- Lower half of the chamber of a hand-worked priming pump; it carries the whole pump on the pipework. 1,000 a year.
- Heights are measured down from the joint with the upper housing.
- Joint: four 1/4-20 bolts on a 162 mm circle, at 45° to the lever's plane. A 4 mm rubber bead on a 138.5 mm circle needs a 20% squeeze, shared equally by both housings.
- A rubber wall, 127 mm outside at the joint, rolls down the inside.
- Plunger: 106 mm across, tilting up to 5° in the lever's plane. Its rim must be stopped at 68 mm. Its rod nut, 17 mm across, and the rod's end reach 60 mm.
- Inlet valve: a loose rubber disk, 33 x 6 mm, lifting 5 mm.
- Connection: 1-1/4 NPT outside, 3/4 NPT inside, with a 55 mm coupling around it.
- Drain: 1/8 NPT cock with a 30 mm wing.
- Loads: 51 kPa vacuum, 1,900 N on the stop, 135 N·m at the connection. Outdoors, silty water.

One casting has to be chamber, valve cage and mounting. Sand-cast aluminium A356 gives all three without costly tools, and only the working faces are machined.

The bowl starts at 128 mm, tapers by 2° for draft and has a wall of about 5.5 mm. A land stands 0.8 mm proud of the flange and the bead's groove is 0.8 mm deep. With the same in the mating half, that leaves 3.2 mm for the 4 mm bead.

Two 12 mm ledges stop the plunger's rim. They lie square to the lever's plane, where tilt changes its height least.

The seat has a 20 mm bore. At 5 mm of lift the disk opens π × 20 × 5 = 314 mm², as much as the bore. Four lugs with lips reach 3 mm over the disk.

The spigot's relief is 39 mm across: 135,000/4,700 = 29 MPa in bending. The drain sits 45 mm off the axis, so its wing clears the coupling by 3 mm.

CAD program (CadQuery, mm):

```python
"""Lower housing, drawn upside down: z = 0 is the flange's face, 0.8 mm below the joint, and z runs towards the spigot. The heights of the fulcrum, the rod's pin and the diaphragm's floor run up the pump, from the joint."""

from math import asin, cos, degrees, hypot, radians, sin, sqrt, tan
import cadquery as cq

NPT_1_8 = (10, 25.4 / 27)  # drain port, 10.24 at its mouth
NPT_3_4 = (25.8, 25.4 / 14)  # inlet, inside, 26.57 at its mouth and 25.3 at its end
NPT_1_1_4 = (42.16, 25.4 / 11.5)  # inlet, outside
PIPE_TAP_DRILLS = {NPT_1_8: 8.75, NPT_3_4: 23.4}  # the NPT tap drills, 11/32 and 59/64 in
NPT_TAPER, NPT_TAPER_L = 1 / 16, 13.5  # on the diameter; so far from its end 1-1/4 NPT reaches the pipe's size
FLANGE_GAP = 1.6
LAND_D, LAND_BORE, LAND_H = 171, 146, FLANGE_GAP / 2  # two lands meet under the bolts, and set the bead's squeeze to 20%
FLANGE_D, FLANGE_T = 175, 6
BOLT_CIRCLE, BOLT_HOLE, BOLTS, BOLT_START = 162, 6.75, 4, 45
DRAFT, CAST_R, BLEND_R, STOCK = 2, 2, 3, 2
BOWL_R, SHOULDER_H, CROWN_R, CROWN_H = 69.5, 64, 52.5, 81
BORE_R, ROOM_SHOULDER_H, ROOM_FLOOR_R, ROOM_H, BORE_EDGE_R = 64, 61.5, 51, 74, 1.5
RIB_D, RIB_OUT, RIB_H = 11, 2.5, 66.5
LUG_X, LUG_H, LUG_R = 96, 71, 3
LUG_W = 72  # width of the lugs
NECK_D, NECK_H = 48, 111
SPIGOT_H, SPIGOT_FOOT, SPIGOT_RELIEF_W, SPIGOT_RELIEF_D, SPIGOT_CHAMFER = 107, 83, 4, 39, 1.5
INLET_THREAD_L, INLET_DEPTH, SEAT_BORE = 20, 23, 20
GROOVE_W, GROOVE_DEPTH = 5, 0.8
SEAT_H, SEAT_D, CAGE_D, LIP_D, LIP_T = 73, 29, 34, 27, 3
CAGE_LUGS, CAGE_LUG_W, CAGE_LUG_R = 4, 8, 23
STOP_W, STOP_Y = 12, 44  # two ledges in each bowl meet a plate's rim, however it is turned, and end the stroke
DRAIN, DRAIN_TAP_L = (-29, 35), 12
POST_X = 80
BEAD_CIRCLE = 138.5
FLOOR_Z = 10
FLOOR_T = 3.2
PLATE_H = 22
DISK_T = 6
DISK_LIFT = 5
CAGE_TOP = SEAT_H - DISK_T - DISK_LIFT - LIP_T
FULCRUM_Z, HANDLE_ANGLE = 194.5, 39.5
SWING_UP = 39
LEVER_TOP = 23.5
NOSE_R = 16.5
ARM_R = 84.5
ARM_X = 18
ARM_END = 167.5
ARM_Y = LEVER_TOP - NOSE_R - ARM_R
NOSE = (ARM_X + ARM_R * cos(radians(ARM_END)), ARM_Y + ARM_R * sin(radians(ARM_END)))


def nose_pin(swing):
    """x and z of the rod's pin, from the middle of the flange joint, with the handle pressed down by swing."""
    turn = radians(-HANDLE_ANGLE - swing)
    x, y = NOSE
    return POST_X + x * cos(turn) - y * sin(turn), FULCRUM_Z + x * sin(turn) + y * cos(turn)


NOSE_X, NOSE_Z = nose_pin(0)
ROD_L = hypot(NOSE_X, NOSE_Z - FLOOR_Z)  # from the eye to the middle of the diaphragm's floor
ROD_LEAN = degrees(asin(NOSE_X / ROD_L))
RIM_Z = FLOOR_T / 2 + PLATE_H


def stop_height(swing, side):
    """How far from its flange face a stop ledge ends, to meet the upper (1) or lower (-1) plate at that swing."""
    x, z = nose_pin(swing)
    tilt = asin(x / ROD_L) - radians(ROD_LEAN)
    floor = z - sqrt(ROD_L**2 - x**2)
    return side * floor + RIM_Z / cos(tilt) + STOP_W / 2 * abs(tan(tilt)) - FLANGE_GAP / 2


def lean(height):
    return height * tan(radians(DRAFT))


def level(edges, z):
    return edges.filter(lambda e: abs(e.Center().z - z) < 0.01)


def joint(body, *parts):
    """The edges of the body, above its flange face, where the parts it was made from meet."""
    old = cq.Compound.makeCompound([e for part in parts for e in part.edges().vals()])

    def is_new(edge):
        point = cq.Vertex.makeVertex(*edge.positionAt(0.4).toTuple())
        return edge.Center().z > 1 and point.distance(old) > 0.001

    return body.edges().filter(is_new)


def around(part, count, start):
    """The part, repeated about the z axis."""
    copies = [part.rotate((0, 0, 0), (0, 0, 1), start + i * 360 / count).val() for i in range(count)]
    return cq.Workplane(obj=cq.Compound.makeCompound(copies))


def rounded(length, width, r):
    return cq.Sketch().rect(length, width).vertices().fillet(r).reset()


def cylinder_below(d, height, z):
    return cq.Workplane(origin=(0, 0, z)).circle(d / 2).extrude(-height)


def drilled(d, depth):
    """A blind hole from z = 0 down, with the drill's point."""
    return (
        cq.Workplane("XZ")
        .polyline([(0, 0), (0, -depth - 0.3 * d), (d / 2, -depth), (d / 2, 0)])
        .close()
        .revolve(360, (0, 0, 0), (0, 1, 0))
    )


def tapped(thread, length, depth):
    return drilled(PIPE_TAP_DRILLS[thread], depth).union(cylinder_below(thread[0], length, 0))


def bowl(neck_h, stop_h):
    """What both housings share as cast: bowl, solid neck, ribs, lug, flange and stop ledges."""
    rib = (
        cq.Workplane(origin=(BOWL_R + RIB_OUT - RIB_D / 2, 0, 0))
        .circle(RIB_D / 2)
        .workplane(offset=RIB_H)
        .center(-lean(RIB_H), 0)
        .circle(RIB_D / 2)
        .loft()
        .faces(">Z")
        .edges()
        .fillet(CAST_R)
    )
    lug = (
        cq.Workplane(origin=(LUG_X * 3 / 4, 0, 0))
        .placeSketch(rounded(LUG_X / 2, LUG_W, LUG_R + lean(LUG_H)))
        .extrude(LUG_H, taper=DRAFT)
        .faces(">Z")
        .edges()
        .fillet(CAST_R)
    )

    inside = (
        cq.Sketch()
        .polygon([(0, 0), (BORE_R, 0), (BORE_R - lean(ROOM_SHOULDER_H), ROOM_SHOULDER_H), (ROOM_FLOOR_R, ROOM_H), (0, ROOM_H), (0, 0)])
        .vertices(cq.selectors.BoxSelector((1, 1, -1), (BORE_R + 1, ROOM_H + 1, 1)))
        .fillet(2 * BLEND_R)
        .reset()
    )
    cavity = cq.Workplane("XZ").placeSketch(inside).revolve(360, (0, 0, 0), (0, 1, 0))
    stop = (
        cq.Workplane(origin=(STOP_Y + BORE_R / 4, 0, stop_h))
        .placeSketch(rounded(BORE_R / 2, STOP_W, BLEND_R))
        .extrude(ROOM_H, taper=-DRAFT)
    )
    stops = around(stop, 2, 90)
    room = joint(cavity.cut(stops), cavity, stops).fillet(CAST_R)

    outside = (
        cq.Sketch()
        .polygon([(0, 0), (BOWL_R, 0), (BOWL_R - lean(SHOULDER_H), SHOULDER_H), (CROWN_R, CROWN_H), (NECK_D / 2, CROWN_H),
                  (NECK_D / 2 - lean(neck_h - CROWN_H), neck_h), (0, neck_h), (0, 0)])
        .vertices(cq.selectors.BoxSelector((1, SHOULDER_H + 1, -1), (BOWL_R, neck_h + 1, 1)))
        .fillet(CAST_R)
        .reset()
        .vertices(cq.selectors.NearestToPointSelector((BOWL_R - lean(SHOULDER_H), SHOULDER_H, 0)))
        .fillet(CAST_R / 2)
        .reset()
    )
    body = cq.Workplane("XZ").placeSketch(outside).revolve(360, (0, 0, 0), (0, 1, 0))
    ribs = around(rib, BOLTS, BOLT_START)
    body = joint(body.union(ribs), body, ribs).fillet(BLEND_R)
    body = joint(body.union(lug), body, lug).fillet(BLEND_R)
    flange = cq.Workplane().circle(FLANGE_D / 2).extrude(FLANGE_T, taper=DRAFT)
    body = level(joint(body.union(flange), body, flange), FLANGE_T).fillet(CAST_R)
    return body.cut(room)


def with_flange_machined(casting):
    """Adds the round edge that the diaphragm rolls over, the land, the bead's groove and the bolt holes."""
    bore_edge = casting.faces("<Z").val().innerWires()[0].Edges()
    land = cq.Workplane().circle(LAND_D / 2).circle(LAND_BORE / 2).extrude(-LAND_H)
    groove = (
        cq.Workplane()
        .circle((BEAD_CIRCLE + GROOVE_W) / 2)
        .circle((BEAD_CIRCLE - GROOVE_W) / 2)
        .extrude(GROOVE_DEPTH)
    )
    bolt_holes = (
        cq.Workplane()
        .polarArray(BOLT_CIRCLE / 2, BOLT_START, 360, BOLTS)
        .circle(BOLT_HOLE / 2)
        .extrude(2 * FLANGE_T, both=True)
    )
    return casting.newObject(bore_edge).fillet(BORE_EDGE_R).union(land).cut(groove).cut(bolt_holes)


def lower_casting():
    cage_lug_l = CAGE_LUG_R - LIP_D / 2 + 2
    cage_lug = (
        cq.Workplane(origin=(CAGE_LUG_R - cage_lug_l / 2, 0, CAGE_TOP))
        .placeSketch(rounded(cage_lug_l, CAGE_LUG_W, CAST_R))
        .extrude(ROOM_H - CAGE_TOP, taper=-DRAFT)
    )
    casting = bowl(SPIGOT_H + STOCK, stop_height(-SWING_UP, -1)).union(around(cage_lug, CAGE_LUGS, BOLT_START))
    casting = (
        level(casting.edges(), ROOM_H)
        .filter(lambda e: hypot(e.Center().x, e.Center().y) < CAGE_LUG_R + 1)
        .fillet(CAST_R)
    )
    return casting.union(cylinder_below(SEAT_D, ROOM_H - SEAT_H + STOCK, ROOM_H))  # the raised seat


def spigot_d(along):
    """The diameter of the taper thread's cone, so far from the spigot's end."""
    return NPT_1_1_4[0] + (along - NPT_TAPER_L) * NPT_TAPER


housing = with_flange_machined(lower_casting())

spigot_r, tip_r, relief_end = NPT_1_1_4[0] / 2, spigot_d(SPIGOT_CHAMFER) / 2, SPIGOT_FOOT + SPIGOT_RELIEF_W
turned = (  # the spigot, turned from the neck
    cq.Workplane("XZ")
    .polyline([(0, SPIGOT_H), (tip_r - SPIGOT_CHAMFER, SPIGOT_H), (tip_r, SPIGOT_H - SPIGOT_CHAMFER), (spigot_r, SPIGOT_H - NPT_TAPER_L),
               (spigot_r, relief_end), (SPIGOT_RELIEF_D / 2, relief_end), (SPIGOT_RELIEF_D / 2, SPIGOT_FOOT),
               (NECK_D, SPIGOT_FOOT), (NECK_D, NECK_H), (0, NECK_H)])
    .close()
    .revolve(360, (0, 0, 0), (0, 1, 0))
)
housing = (
    housing.cut(turned)
    .cut(tapped(NPT_3_4, INLET_THREAD_L, INLET_DEPTH).translate((0, 0, SPIGOT_H)))
    .cut(cylinder_below(SEAT_BORE, SPIGOT_H, SPIGOT_H))
    # the seat, and the cage under the lips
    .cut(cylinder_below(LIP_D, SEAT_H - CAGE_TOP, SEAT_H))
    .cut(cylinder_below(CAGE_D, DISK_T + DISK_LIFT, SEAT_H))
    .cut(cylinder_below(NPT_1_8[0], DRAIN_TAP_L, CROWN_H).translate((*DRAIN, 0)))
)

result = housing
```
